Inside a dispenser, a pump rides up and down an upright plate, and the whole lift shifts sideways on a short rail. Design the piece between that rail's carriage and the lift.

Datum: middle of the carriage's top, x along the rail. The carriage is 45.4 x 27 with M3 threads on a 20 x 20 square; its side at y 13.5 is the reference that squares the lift. The upright is 8 thick, centred on y 0, and spans x -23 to 27. It stands on your part and has M4 threads in its lower end at x -18, 0 and 20. A NEMA 17 motor hangs below, its face at z 0 and its screw rising at x -1, y 40: pilot 22, M3 threads on a 31 square.

The pump weighs up to 15 N, centred some 90 toward -x and 50 toward +y. The shift is 12. Clean and dry; 1,000 a year.

Three neighbours meet here, and the motor's screw must stay parallel to the upright. One flat plate of 6061-T6, milled and anodised, gives them common faces.

The plate is 50 x 77 mm and 8 mm thick. The pump's 15 N at 90 mm makes 1,350 N mm, under 3 MPa even across the motor's bore, so the screws set the thickness rather than strength.

The upright's M4 screws come from below. They are countersunk, because the carriage lies right under them. The carriage's M3 screws come from above, in 3 mm deep counterbores that leave 5 mm of metal under the heads and 3 mm beside the upright.

Two reamed 2.98 mm holes at x ±13, y 15 hold 3 mm dowels. Pushed against the carriage's side, these square the lift without measuring. A 22.1 mm bore centres the motor on its pilot, and 3.4 mm holes take its screws.

The part in FreeCAD (millimetres):

```python
"""Tower foot. The brief's datum, the middle of the carriage's top, lies here at x 229, y 20, z 0."""

import FreeCAD as App
import Part
from FreeCAD import Vector

ARM_T = 5
DOWEL_D = 3
DOWEL_TIGHT = 2.98
RAIL_H = 13
CAR_PITCH = 20
NEMA_PITCH = 31
PILOT = 22
CROSS_X = 229
CROSS_Y = 20
TOWER_X = (206, 256)
TOWER_T = 8
FOOT_T = 8
TOWER_Y = (CROSS_Y - TOWER_T / 2, CROSS_Y + TOWER_T / 2)
TOWER_SCREWS = [211, 229, 249]
NUT_REACH = 18
LIFT_SCREW = (228, TOWER_Y[1] + RAIL_H + ARM_T + NUT_REACH)
CAR_SIDE = 13.5 + DOWEL_D / 2
FOOT_DOWELS = [(CROSS_X + s * 13, CROSS_Y + CAR_SIDE) for s in (-1, 1)]
CLEAR = {3: 3.4, 4: 4.5}
HEAD = {"ISO4762": {3: 5.5, 4: 7}, "ISO7380": {3: 5.7, 4: 7.6}, "ISO10642": {3: 6.72, 4: 8.96}}
Z = Vector(0, 0, 1)


def square(pitch, a=0, b=0):
    return [(a + i * pitch / 2, b + j * pitch / 2) for i in (-1, 1) for j in (-1, 1)]


def plate(xs, ys, t, r):
    box = Part.makeBox(xs[1] - xs[0], ys[1] - ys[0], t, Vector(xs[0], ys[0], 0))
    corners = [e for e in box.Edges if e.BoundBox.ZLength > t / 2]
    return box.makeFillet(r, corners)


def bore(shape, mouths, way, d, depth):
    return shape.cut([Part.makeCylinder(d / 2, depth, Vector(*p), way) for p in mouths])


def countersunk(shape, mouths, way, m, depth):
    shape = bore(shape, mouths, way, CLEAR[m], depth)
    head = HEAD["ISO10642"][m]
    return shape.cut([Part.makeCone(head / 2, m / 2, (head - m) / 2, Vector(*p), way) for p in mouths])


foot = plate(TOWER_X, (CROSS_Y - 15, LIFT_SCREW[1] + 22), FOOT_T, 3)
foot = bore(foot, [(*LIFT_SCREW, 0)], Z, PILOT + 0.1, FOOT_T)
foot = bore(foot, [(*p, 0) for p in square(CAR_PITCH, CROSS_X, CROSS_Y) + square(NEMA_PITCH, *LIFT_SCREW)], Z, CLEAR[3], FOOT_T)
foot = bore(foot, [(*p, FOOT_T) for p in square(CAR_PITCH, CROSS_X, CROSS_Y)], -Z, 6, 3)
foot = bore(foot, [(*p, 0) for p in FOOT_DOWELS], Z, DOWEL_TIGHT, FOOT_T)
foot = countersunk(foot, [(x, CROSS_Y, 0) for x in TOWER_SCREWS], Z, 4, FOOT_T)

result = foot
Part.show(result)
```
